This frame carries the nose arm and two front side arms of a six-rotor crop sprayer, just ahead of its lift-out tank; positions are from the tank's centre (x sideways, y aft) and the ground (z), and 2,000 are needed a year. The nose hinge takes four M5 bolts at x = ±20, y = -232 and -264, on z = 553, and its arm swings 90 degrees toward -x; each side hinge stands on a beam 60 wide and 20 deep, underside at z = 563, bolted on a 32 x 40 mm grid centred at (±171, -188) and turned 28 degrees forward. A 2 mm deck at z = 641 ties the hinge tops, a canopy closes at z = 642, camera and flow meter hang below from screws at (±38, -248) and (±46, -195), the tank's face is at y = -106, and the frame sees 130 N m from each side arm, 102 N m from the nose, and wash water. Four 3.5 mm screws at (±90, -128) and (±90, -228) hold the deck. Through the floor pass cables at (62, -202) and (-16, -130) and hoses at (±127, -130), (125, -155) and (-119, -168), all in grommets for 12 mm holes, and an antenna's M6 stud at (-60, -205).

Three hinges at two heights, a tank face and many screw points call for one moulded tub. PA6-GF30 gives stiffness with thin walls, and 2,000 a year pays for the mould.

The tub is 466 mm wide and 99 mm deep, with 3.5 mm walls. Its floor and the deck form the two flanges that carry the arms' moments: 130 N m over about 97 mm is 1.3 kN in each. Ribs 1.6 mm thick join the bolt seats to each other and to the walls.

Plastic creeps under a tight bolt, so each seat has a hole for a metal limiter and a recess for its flange below. The nose arm leaves through a window closed at the top, which keeps a bar across the front; its edge stops the folded arm. The side wings are open where the arms swing. Three ribs stand 1 mm off the tank. Thirty-one 4 mm holes drain the cells between the ribs. The middle cell between y = -183 and -216 has no hole, because the flow meter covers its floor, and closed it would hold about 55 ml of wash water. So the rib at y = -216 has a slot 4 mm wide at x = 0, from its top down to the floor, through which this water reaches the hole at (0, -224).

The model, in CadQuery:

```python
"""Front frame."""

import math
import cadquery as cq

SIDE_X, SIDE_Y, END_Y = 740, 490, 765  # motor centres
SIDE_ANGLE = 28  # side arms, from abeam
FRONT_Z, NOSE_Z, REAR_Z = 612, 582, 534  # heights, so that folded arms and neighbouring discs cross
SIDE_REACH, NOSE_REACH = 600, 473  # hinge to motor
ARMS = {
    "nose": (0, -END_Y, NOSE_Z, -90, NOSE_REACH, -1),
    "front left": (SIDE_X, -SIDE_Y, FRONT_Z, -SIDE_ANGLE, SIDE_REACH, 1),
    "front right": (-SIDE_X, -SIDE_Y, FRONT_Z, 180 + SIDE_ANGLE, SIDE_REACH, -1),
}
SIDE_ARMS = ("front left", "front right")
DRAFT = 1
BORE_DRAFT = 0.6
SHUT_OFF = 3  # lean of the edges along which a mould's halves close on each other
PIN_Y = 26
ROOT_HALF, PLATE_T = 24, 5
HINGE_HALF = ROOT_HALF + PLATE_T
ROOT_BOLTS = [(x, y) for x in (-28, -60) for y in (-20, 20)]
SOCKET_R = 23.25
WALL = 3.5
RIB = 1.6
SEAT_T = 3
WALL_FILLET = WALL / 2
RIB_FILLET = 1
SMALL_FILLET = 0.6
LIMITER_D = 9
LIMITER_FLANGE = 15
BAY_Y = 110  # the frames' faces toward the tank
BEAM_X = 171
BEAM_W = 60
BEAM_LOW = REAR_Z + HINGE_HALF
DUCT = 22
DUCT_X = BEAM_X - BEAM_W / 2 - DUCT / 2
FRONT_FLOOR = 543
FRONT_TOP = 642
WING_TIP, WING_SIDE = (233, -259), [(219, -222), (213, -200), (213, -BAY_Y)]
NOSE_TIP = (35, -325)
NOSE_VALLEY = (78, -259)
FRONT_SLOPES = [((-40, FRONT_FLOOR), (0, 556)), ((0, 556), (44, 584))]  # underside of a wing: along the arm, height
BULKHEAD_X = 108
BULKHEAD_TOP = 620
RIB_X = (38, 80)
RIB_TOP = 572
CHEEK_Y = 30.6
DECK_Z = FRONT_Z + HINGE_HALF
DECK_SCREWS = [(x, y) for x in (-90, 90) for y in (-128, -228)]
CAMERA_SCREWS, METER_SCREWS = [(x, -248) for x in (-38, 38)], [(x, -195) for x in (-46, 46)]
FLOOR_CABLES, REAR_HOSE_HOLE = [(62, -202), (-16, -130)], (127, -130)  # holes in the floor
STUBS = [(-60, -205)]
GROMMET_HOLE = 12
GROMMET_PANEL = 2
DRAIN_D = 4  # drains in the cells between the ribs, mirrored to both sides
FRONT_DRAINS = [*((x, y) for x in (55, 90) for y in (-141, -158)), (0, -141), (0, -153), (72, -190), (90, -200), (90, -244),  # avionics bay
                *((x, y) for x in (0, 62) for y in (-224, -236)), (0, -300),  # nose
                (150, -128), (120, -205), (140, -233), (166, -185)]  # wing
TANK_RIBS, TANK_PLAY = (-70, 0, 70), 1  # ribs on the frames, the ducts and two guides hold the tank this closely
TANK_SHOULDER = 591
TANK_FRONT = -106


def tan(degrees):
    return math.tan(math.radians(degrees))


def rect(x0, x1, y0, y1):
    return [(x0, y0), (x1, y0), (x1, y1), (x0, y1)]


def both_sides(half):
    """An outline from its +x half, listed from -y to +y."""
    return [*half, *((-x, y) for x, y in reversed(half))]


def strip(a, b, width):
    a, b = cq.Vector(a), cq.Vector(b)
    side = (b - a).normalized().cross(cq.Vector(0, 0, width / 2))
    return [(p.x, p.y) for p in (a + side, b + side, b - side, a - side)]


def inset(outline, by):
    """An anticlockwise outline, moved in with mitred corners."""
    corners, moved = [cq.Vector(p) for p in outline], []
    for a, b, c in zip(corners[-1:] + corners, corners, corners[1:] + corners[:1]):
        m, n = (cq.Vector(0, 0, 1).cross(edge.normalized()) for edge in (b - a, c - b))
        p = b + (m + n) * (by / (1 + m.dot(n)))
        moved.append((p.x, p.y))
    return moved


def prism(outline, z0, z1, draft=0, plane="XY"):
    """The outline at z0, drawn to z1 and leaning in by the draft."""
    base = cq.Plane.named(plane)
    first, last = ([base.toWorldCoords((x, y, z)) for x, y in inset(outline, abs(z - z0) * tan(draft))] for z in (z0, z1))
    sides = [(first[k - 1], first[k], last[k], last[k - 1]) for k in range(len(outline))]
    faces = [cq.Face.makeFromWires(cq.Wire.makePolygon(corners, close=True)) for corners in (first, last, *sides)]
    return cq.Solid.makeSolid(cq.Shell.makeShell(faces))


def peg(d, a, b, draft=0):
    """A round of diameter d at a, drawn to b and narrowing by the draft."""
    a = cq.Vector(a)
    run = cq.Vector(b) - a
    if draft:
        return cq.Solid.makeCone(d / 2, d / 2 - run.Length * tan(draft), run.Length, a, run)
    return cq.Solid.makeCylinder(d / 2, run.Length, a, run)


def group(solids):
    """Several solids on one stack."""
    return cq.Workplane("XY").newObject(list(solids))


def sharp_edges(body, inside):
    """The edges where two faces meet in an inside corner, or in an outside one."""
    solids, pairs, found = body.solids().vals(), {}, []
    for face in body.faces().vals():
        for edge in face.Edges():
            pairs.setdefault(edge.hashCode(), (edge, []))[1].append(face)
    for edge, pair in pairs.values():
        middle = edge.positionAt(0.5)
        a, b = (pair[k].normalAt(middle) for k in (0, -1))
        if math.degrees(a.getAngle(b)) > 6:
            # a step square to the corner's bisector enters the material only at an inside corner
            beside = middle + (a - b).normalized() * 0.01
            if any(solid.isInside(beside) for solid in solids) == inside:
                found.append(edge)
    return found


def arm_place(name):
    """At the motor, x out along the arm."""
    x, y, z, heading = ARMS[name][:4]
    return cq.Location((x, y, z), (0, 0, 1), heading)


def root_place(name):
    return arm_place(name) * cq.Location((-ARMS[name][4], 0, 0))


def hinge_place(name):
    """At the hinge; one that folds clockwise is the same hinge upside down."""
    return root_place(name) * cq.Location((0, 0, 0), (1, 0, 0), 0 if ARMS[name][5] > 0 else 180)


def spot(place, point):
    return cq.Vector((place * cq.Location(point)).toTuple()[0])


def way(place, direction):
    return spot(place, direction) - spot(place, (0, 0, 0))


def on_hinge(name, points):
    return [spot(hinge_place(name), (x, y, 0)).toTuple()[:2] for x, y in points]


FRONT_OUTLINE = both_sides([NOSE_TIP, NOSE_VALLEY, WING_TIP, *WING_SIDE])
ROOM_END = 300
FRONT_ROOM = inset(both_sides([NOSE_TIP, NOSE_VALLEY, (ROOM_END, WING_TIP[1]), (ROOM_END, -BAY_Y)]), WALL)
END_STOP = PIN_Y - SOCKET_R  # the side of a knuckle folded square lies this far beyond its pin
NOSE_STOP = NOSE_REACH - END_Y - END_STOP


def tub(outline, wall=0):
    body = cq.Workplane(obj=prism(outline, FRONT_TOP, FRONT_FLOOR + wall, DRAFT))
    for name in SIDE_ARMS:
        for (x0, z0), (x1, z1) in FRONT_SLOPES:
            up = way(root_place(name), (z0 - z1, 0, x1 - x0)).normalized()
            origin = spot(root_place(name), (x0, 0, z0 - ARMS[name][2])) + up * wall
            body = body.cut(cq.Workplane(cq.Plane(origin, normal=up)).rect(1000, 1000).extrude(-300))
    return body


def hinge_seats():
    """x, y and height of each boss on which a hinge or a beam is bolted."""
    return [(x, y, BEAM_LOW if ARMS[name][2] == FRONT_Z else ARMS[name][2] - HINGE_HALF) for name in ARMS for x, y in on_hinge(name, ROOT_BOLTS)]


def nut_recesses(seats, floor):
    return [cq.Workplane(obj=peg(LIMITER_FLANGE + 1.4, (x, y, z - SEAT_T), (x, y, floor - 1), -DRAFT))
            .faces(">Z").edges().fillet(SMALL_FILLET).val() for x, y, z in seats]


def seat_bosses(seats, floor):
    return [peg(LIMITER_FLANGE + 7, (x, y, z), (x, y, floor), -DRAFT) for x, y, z in seats]


def limiter_holes(seats):
    return [peg(LIMITER_D - 0.08, (x, y, z), (x, y, z - SEAT_T)) for x, y, z in seats]


def floor_holes(d, places, floor):
    return [peg(d, (x, y, floor + WALL), (x, y, floor), DRAFT) for x, y in places]


def drains(places, floor):
    return floor_holes(DRAIN_D, [*places, *((-x, y) for x, y in places if x)], floor)


def tank_ribs(y0, y1, top, foot):
    return [prism(rect(x - WALL / 2, x + WALL / 2, y0, y1), top, foot, BORE_DRAFT) for x in TANK_RIBS]


def towers(places, top, floor):
    """Screw towers: their bodies, the cores that hollow them from below, and their pilot holes for 3.5 screws."""
    return ([peg(9.4, (x, y, top), (x, y, floor), -DRAFT) for x, y in places],
            [peg(5.8, (x, y, top - 16), (x, y, floor - 1), -DRAFT) for x, y in places],
            [peg(3, (x, y, top), (x, y, top - 13), BORE_DRAFT) for x, y in places])


def rib(a, b, top, floor):
    return prism(strip(a, b, RIB), top, floor, -BORE_DRAFT)


def pocket_corners(room, floor):
    """Where walls, ribs and bosses meet the floor and each other. Their level tops stay square, for what is bolted onto them."""
    return [edge for edge in sharp_edges(room, inside=False)
            if abs(edge.positionAt(0.5).x) < ROOM_END - 15
            and (abs(edge.tangentAt(0.5).z) > 0.001 or edge.positionAt(0.5).z < floor + WALL + 0.1)]


def wing_mouths(top, floor):
    """Cuts that lean the open ends of the wings."""
    (x0, y0), (x1, y1) = WING_TIP, WING_SIDE[0]
    x_end, y_end = WING_SIDE[-1]
    edge = [(x0 + (x0 - x1) / 2, y0 + (y0 - y1) / 2), *WING_SIDE[:-1], (x_end, y_end + 10)]
    outline = [*edge, (ROOM_END, edge[-1][1]), (ROOM_END, edge[0][1])]
    return [prism([(s * x, y) for x, y in outline][::-s], top, floor - 1, -SHUT_OFF) for s in (1, -1)]


def grommet_holes(places, floor):
    """Holes in a floor, which is thinned round them to the grommet's groove."""
    hole = (
        cq.Workplane("XZ")
        .polyline([(0, 0), (GROMMET_HOLE / 2 + 0.07, 0), (GROMMET_HOLE / 2 + 0.1, GROMMET_PANEL), (8.5, GROMMET_PANEL), (8.6, WALL), (0, WALL)])
        .close()
        .revolve(360, (0, 0, 0), (0, 1, 0))
    )
    return [hole.translate((x, y, floor)).val() for x, y in places]


def beam_notches(top):
    return [prism(rect(*sorted((s * (DUCT_X - DUCT / 2 + 4), s * WING_SIDE[0][0])), -BAY_Y - 8, -BAY_Y + 8), BEAM_LOW, top, -SHUT_OFF) for s in (1, -1)]


SEAT_RIBS = [((x, -CHEEK_Y), (x, CHEEK_Y)) for x in (-28, -60)] + [((-28, y), (-60, y)) for y in (-20, 20)]
FRONT_RIBS = [((-28, -20), (-28, -70)), ((-60, -20), (-60, -88)), ((-60, 20), (-104, 20)), ((-60, -20), (-128, -20)), ((-28, 20), (-28, 50)), ((-60, 20), (-60, 76))]


def wing_ribs(lines, top, floor):
    return [rib(*on_hinge(name, points), top, floor) for name in SIDE_ARMS for points in lines]


UNDER_SCREWS = CAMERA_SCREWS + METER_SCREWS
FRONT_RIB_Y = TANK_FRONT - TANK_PLAY
HOSE_LANE = (7, -4)  # across and up, in a root and its tube: passes beside the cross bolt
HOSE_HOLES = [spot(root_place(name), (-100, *HOSE_LANE)).toTuple()[:2] for name in SIDE_ARMS] + [(s * REAR_HOSE_HOLE[0], REAR_HOSE_HOLE[1]) for s in (1, -1)]
FRONT_GROMMETS = [*FLOOR_CABLES, *HOSE_HOLES]


def front_skin():
    skin = tub(FRONT_OUTLINE).union(group(tank_ribs(-BAY_Y - 2, FRONT_RIB_Y, FRONT_TOP, TANK_SHOULDER + 6)))
    corners = [edge for edge in sharp_edges(skin, inside=True) if -BEAM_X <= edge.Center().x <= BEAM_X]
    return (
        skin.newObject(corners).fillet(WALL_FILLET)
        .cut(group(wing_mouths(FRONT_TOP, FRONT_FLOOR)))
        .cut(group(nut_recesses(hinge_seats(), FRONT_FLOOR)))
        .cut(group(towers(DECK_SCREWS, DECK_Z, FRONT_FLOOR)[1]))
        .cut(group(peg(3, (x, y, FRONT_FLOOR), (x, y, FRONT_FLOOR + 13), BORE_DRAFT) for x, y in UNDER_SCREWS))
    )


def nose_window():
    """Where the nose arm leaves the frame, and swings aside."""
    return prism(rect(-80, 30.5, NOSE_Z - 33, NOSE_Z + 33), -NOSE_STOP, 5 - NOSE_TIP[1], -DRAFT, "XZ")


def front_room():
    seats, floor = hinge_seats(), FRONT_FLOOR
    posts = towers(DECK_SCREWS, DECK_Z, floor)[0]
    room = tub(FRONT_ROOM, WALL)
    room = room.newObject(pocket_corners(room, floor)).fillet(WALL_FILLET)
    room = (
        room
        .cut(group([*seat_bosses(seats, floor), *posts, *(peg(8, (x, y, floor + 16), (x, y, floor), -DRAFT) for x, y in UNDER_SCREWS)]))
        .cut(group(rib((x, -BAY_Y), (x, -262), BULKHEAD_TOP, floor) for x in (-BULKHEAD_X, BULKHEAD_X)))  # bulkheads
        .cut(group(rib((s * x, -BAY_Y), (s * x, -272), RIB_TOP, floor) for s in (-1, 1) for x in RIB_X))  # ribs
        .cut(group(rib((-BULKHEAD_X, y), (BULKHEAD_X, y), RIB_TOP - 1, floor) for y in (-148, -183)))
        .cut(group(rib((s * 2.3, -216), (s * BULKHEAD_X, -216), RIB_TOP - 1, floor) for s in (-1, 1)))  # the slot between them, 4 wide at the floor, drains the cell over the flow meter
        .cut(group(rib((-RIB_X[1], y), (RIB_X[1], y), NOSE_Z - HINGE_HALF - 0.5, floor) for y in sorted({round(y) for _, y, _ in seats[:4]})))
        .cut(group(wing_ribs(SEAT_RIBS + FRONT_RIBS, BEAM_LOW - 1, floor)))
        .union(group(prism(rect(x - 8, x + 8, -204, -122), RIB_TOP + 2, FRONT_TOP, -3) for x in (-BULKHEAD_X, BULKHEAD_X)))  # cable ways
    )
    return room.newObject(pocket_corners(room, floor)).fillet(RIB_FILLET)


def make_front_frame():
    seats, floor = hinge_seats(), FRONT_FLOOR
    pilots = towers(DECK_SCREWS, DECK_Z, floor)[2]
    return (
        front_skin()
        .cut(front_room())
        .cut(group([*beam_notches(FRONT_TOP), nose_window(), *pilots]))
        .cut(group(limiter_holes(seats)))
        .cut(group([*floor_holes(6.5, STUBS, floor), *drains(FRONT_DRAINS, floor), *grommet_holes(FRONT_GROMMETS, floor)]))
    )


result = make_front_frame()
```
